This shaft takes the last gear mesh of a robot's drive and carries the wheel. 80,000 a year, greased, dry rooms.

Datum: the shaft's axis at the gearbox seam, z toward the wheel. Both ends follow the hobby standard: 36.8 mm from tip to tip, centred on the seam, 5.4 mm round, with the last 7.9 mm flattened to 3.6 mm.

It is driven by a pinion of 9 teeth, module 0.75, pressure angle 20 degrees, profile shift 0.2, 8.6 mm over the tips and 5.2 mm at the root, 11.4 mm away, from z = 4.95 to 8.0; the ratio is 9:21. A 15.3 mm gear beside that pinion ends at z = 4.95. Bearings lie from z = -9.4 to -1.15 and from 6.8 to 9.8; the outer one is a 7.9 mm boss. A loose gear runs on the shaft from z = -1.1 to 5.15. The bores of both bearings and of this gear taper with the shaft, 0.1 mm wider than it in diameter.

The wheel's middle is at z = 27.1, radius 33.5 mm, with 2.1 N upward and 1.7 N sideways at the floor. Blocked torque is 0.22 N m.

Gear and shaft are one acetal moulding, so no joint has to carry the 0.22 N m.

The gear has 21 teeth and a 2.6 mm face from z = 5.4 to 8.0, clear of the neighbouring gear. The outer bearing's boss starts at z = 6.8, inside that face, so the gear is recessed 9 mm wide and 1.5 mm deep round it. A 1.1 mm web remains, and the boss turns free in the recess. A 6.8 mm hub stops the loose gear.

The shaft's weakest section is the flattened end at its shoulder. The wheel bends it with 2.1 x 16.6 + 1.7 x 33.5 = 92 N mm, about 9.5 MPa, which acetal can take in rotation. A blocked wheel also twists it with 220 N mm, about 15 MPa in shear; together that is sqrt(9.5² + 3 x 15²) = 28 MPa. The teeth bear more: 220 / 7.9 = 28 N, all at the tip of one tooth, gives 28 / (2.6 x 0.75 x 0.31) = 46 MPa at its root by Lewis's formula. Acetal yields at about 65 MPa, so both stand a short stall.

The mould parts at the gear's outer face. The long shank therefore tapers by 0.6 degrees from its inner shoulder up to the gear, and the short one from the gear outward. A pin from each end cores a hole, 1.9 mm at the tips, which thins the section and helps against sink marks.

The model, in build123d:

```python
"""Output shaft."""

from collections import namedtuple
from math import acos, cos, hypot, pi, radians, sin, sqrt, tan
from build123d import *

DRAFT, PIN_DRAFT = 1, 0.6
UP = (Align.CENTER, Align.CENTER, Align.MIN)
LEAD_IN = 0.3
Gear = namedtuple("Gear", "teeth module shift tip root")
PRESSURE_ANGLE = 20
OUTPUT_WHEEL = Gear(21, 0.75, -0.2, 17.2, 13.8)
OUTPUT_FACE = 2.6
SECOND_END = 5.15
OUTPUT_Z, OUTPUT_HUB_D = 5.4, 6.8
OUTPUT_WEB, OUTPUT_RECESS_D = 1.1, 9  # the wheel-side bearing reaches into the output wheel, under its teeth
GREASE_FILM = 0.05
STACK_END, RECESS_Z = OUTPUT_Z + OUTPUT_FACE, OUTPUT_Z + OUTPUT_WEB
SHAFT_D, SHAFT_L, SHAFT_FLATS, SHAFT_FLAT_L, SHAFT_HOLE = 5.4, 36.8, 3.6, 7.9, 1.9
SHAFT_SHOULDER = SHAFT_L / 2 - SHAFT_FLAT_L


def polar(radius, angle):
    return radius * cos(angle), radius * sin(angle)


def lean(height, angle=DRAFT):
    """How far a drafted wall leans over its height."""
    return height * tan(radians(angle))


def shank_d(z):
    """The output shaft's diameter at z: it is drafted from its inboard shoulder up to the gear."""
    return SHAFT_D + 2 * lean(z + SHAFT_SHOULDER, PIN_DRAFT)


def core_pin(diameter, depth, mouth=0):
    """A drafted hole that runs up from z = mouth and has this diameter at its narrow end."""
    with BuildPart(mode=Mode.PRIVATE) as hole:
        with Locations((0, 0, mouth)):
            Cone(diameter / 2 + lean(depth, PIN_DRAFT), diameter / 2, depth, align=UP)
    return hole.part


def base_radius(gear):
    return gear.module * gear.teeth / 2 * cos(radians(PRESSURE_ANGLE))


def half_tooth(gear, radius):
    """Half the angle that an involute tooth takes up at this radius."""
    pressure, there = radians(PRESSURE_ANGLE), acos(min(base_radius(gear) / radius, 1))
    return (pi / 2 + 2 * gear.shift * tan(pressure)) / gear.teeth + tan(pressure) - pressure - tan(there) + there


def root_blend(gear):
    """The radius at which the round root runs into the flank, which is radial under the base circle."""
    base, root = base_radius(gear), gear.root / 2
    gap = pi / gear.teeth - half_tooth(gear, base)
    centre = root / (1 - sin(gap))
    if centre * cos(gap) < base:
        return centre * cos(gap)
    for _ in range(20):
        centre = root + base * (pi / gear.teeth - half_tooth(gear, centre))
    return hypot(base, sqrt(centre**2 - base**2) - (centre - root))


def spur_outline(gear):
    """One tooth lies on +X. The roots are fully rounded; the teeth are long, so that they stay in mesh when the load pushes two gears apart."""
    blend, tip = root_blend(gear), gear.tip / 2
    foot = blend if base_radius(gear) - blend < 0.1 else base_radius(gear)
    flank = [(r, half_tooth(gear, r)) for r in (foot, (foot + tip) / 2, tip)]
    step, wide = 2 * pi / gear.teeth, flank[0][1]
    with BuildSketch(mode=Mode.PRIVATE) as outline:
        with BuildLine():
            for at in (k * step for k in range(gear.teeth)):
                for side in (-1, 1):
                    ThreePointArc(*[polar(r, at + side * half) for r, half in flank])
                    if foot > blend:
                        Line(polar(blend, at + side * wide), polar(foot, at + side * wide))
                ThreePointArc(*[polar(tip, at + side * flank[-1][1]) for side in (-1, 0, 1)])
                ThreePointArc(polar(blend, at + wide), polar(gear.root / 2, at + step / 2), polar(blend, at + step - wide))
        make_face()
    return outline.sketch


tip, hub, narrower = SHAFT_L / 2, SECOND_END + GREASE_FILM, lean(SHAFT_FLAT_L - LEAD_IN, PIN_DRAFT)

def end(half):
    """From the shoulder to the tip, drafted and with a lead-in."""
    return [(half, SHAFT_SHOULDER), (half - narrower, tip - LEAD_IN), (half - narrower - LEAD_IN, tip)]

with BuildPart(mode=Mode.PRIVATE) as wheel:
    with BuildSketch(Plane.XY.offset(OUTPUT_Z)):
        add(spur_outline(OUTPUT_WHEEL))
    extrude(amount=OUTPUT_FACE)
    with Locations((0, 0, RECESS_Z)):
        Cone(OUTPUT_RECESS_D / 2, OUTPUT_RECESS_D / 2 + lean(STACK_END - RECESS_Z, 5 * DRAFT), STACK_END - RECESS_Z, align=UP, mode=Mode.SUBTRACT)
with BuildPart() as shaft:
    # the long shank runs in the inner bearing and carries the loose gear; the short one runs in the outer bearing
    with BuildSketch(Plane.XZ):
        Polygon((0, -tip), *[(r, -z) for r, z in end(SHAFT_D / 2)[::-1]], (shank_d(hub) / 2, hub), (OUTPUT_HUB_D / 2, hub), (OUTPUT_HUB_D / 2, RECESS_Z),
                (shank_d(-RECESS_Z) / 2, RECESS_Z), *end(SHAFT_D / 2), (0, tip), align=None)
    revolve(axis=Axis.Z)
    with BuildSketch(Plane.YZ):
        Polygon((SHAFT_D, SHAFT_SHOULDER), (SHAFT_D, tip), *end(SHAFT_FLATS / 2)[::-1], align=None)
        mirror(about=Plane.YZ)
        mirror(about=Plane.XZ)
    extrude(amount=SHAFT_D, both=True, mode=Mode.SUBTRACT)
    add(wheel.part)
    with Locations(Plane.XY, -Plane.XY):
        add(core_pin(SHAFT_HOLE - 2 * lean(tip, PIN_DRAFT), tip, -tip), mode=Mode.SUBTRACT)

result = shaft.part
```
